The turning column of a robot arm ends its travel when a steel slider, running in a curved trough, meets a buffer at either end. Design the buffer. The datum is the column's axis and the trough's floor.

- Trough: half a ring, radius 96 to 127 mm, 38 mm deep. Its end wall is parallel to the ring's diameter and 21 mm beyond it, with 10.5 mm corner radii.
- The slider covers radius 106 to 126.7 mm. It must be met on a plane parallel to the radius 24° before the diameter, 21 mm from that radius on the slider's side.
- A steel tooth sweeps over the trough 44 mm above its floor.
- M6 thread in the floor at radius 116 mm, 2° beyond the diameter.
- Peak drive torque: 2,450 N m. A full-speed overrun: 810 J, after which the buffer may be replaced.
- Wet grit may get in. Two per robot, 1,600 a year.

The blow decides the material: 810 J in a short block. Hard polyurethane of about 70 Shore D should take 13 J/cm³ and bear 30 MPa, both still to be tested.

I fill the slider's track, radius 106 to 126.7 mm, and make the block 36 mm high. Peak torque gives 2,450/0.116 = 21 kN on 745 mm², or 28 MPa. The block is about 91 mm long at mid-radius, some 67 cm³, so the overrun costs 12 J/cm³.

Crushed rubber has to go somewhere, and the 10 mm left free on the inner side lets it bulge. One outer corner has a 10.5 mm radius to seat in the trough's end.

A single 6.6 mm hole lies near that supported end, about 72 mm from the struck face. An M6 cap head on top reaches 42 mm, 2 mm under the tooth. The block is milled from plate in two set-ups; turned over, it fits the other end.

The model, in CadQuery:

```python
"""J1 buffer."""

import math
import cadquery as cq

CLEAR = {3: 3.4, 4: 4.5, 5: 5.5, 6: 6.6, 8: 9, 10: 11, 12: 13.5, 16: 18}


def polar(r, angle):
    return r * math.cos(math.radians(angle)), r * math.sin(math.radians(angle))


def sector(inner, outer, half, inset, height, r=1, toe=0):
    """Part of a ring about +x. Its ends lie inset from the two radii at half degrees, and parallel to them; toe rounds the outer corner toward +y."""
    at_inner = half - math.degrees(math.asin(inset / inner))
    at_outer = half - math.degrees(math.asin(inset / outer))
    return (
        cq.Workplane("XY")
        .moveTo(*polar(inner, -at_inner))
        .lineTo(*polar(outer, -at_outer))
        .threePointArc((outer, 0), polar(outer, at_outer))
        .lineTo(*polar(inner, at_inner))
        .threePointArc((inner, 0), polar(inner, -at_inner))
        .close()
        .extrude(height)
        .edges("|Z and (not >Y)").fillet(r)
        .edges("|Z").edges(">Y").fillet(toe or r)
    )


OVERRUN = 2
J1_TRACK = (106, 126.7)
J1_TOOTH_W = 42
SLIDER_HALF = 32
J1_TROUGH_R = 10.5
J1_BUFFER_HALF, J1_BUFFER_H = (90 - 2 * SLIDER_HALF - OVERRUN) / 2, 36
J1_BUFFER_SCREW = polar(116, 14)

buffer = (
    sector(*J1_TRACK, J1_BUFFER_HALF, -J1_TOOTH_W / 2, J1_BUFFER_H, toe=J1_TROUGH_R)
    .faces(">Z").workplane(origin=(0, 0, 0))
    .pushPoints([J1_BUFFER_SCREW])
    .hole(CLEAR[6])
)

result = buffer
```
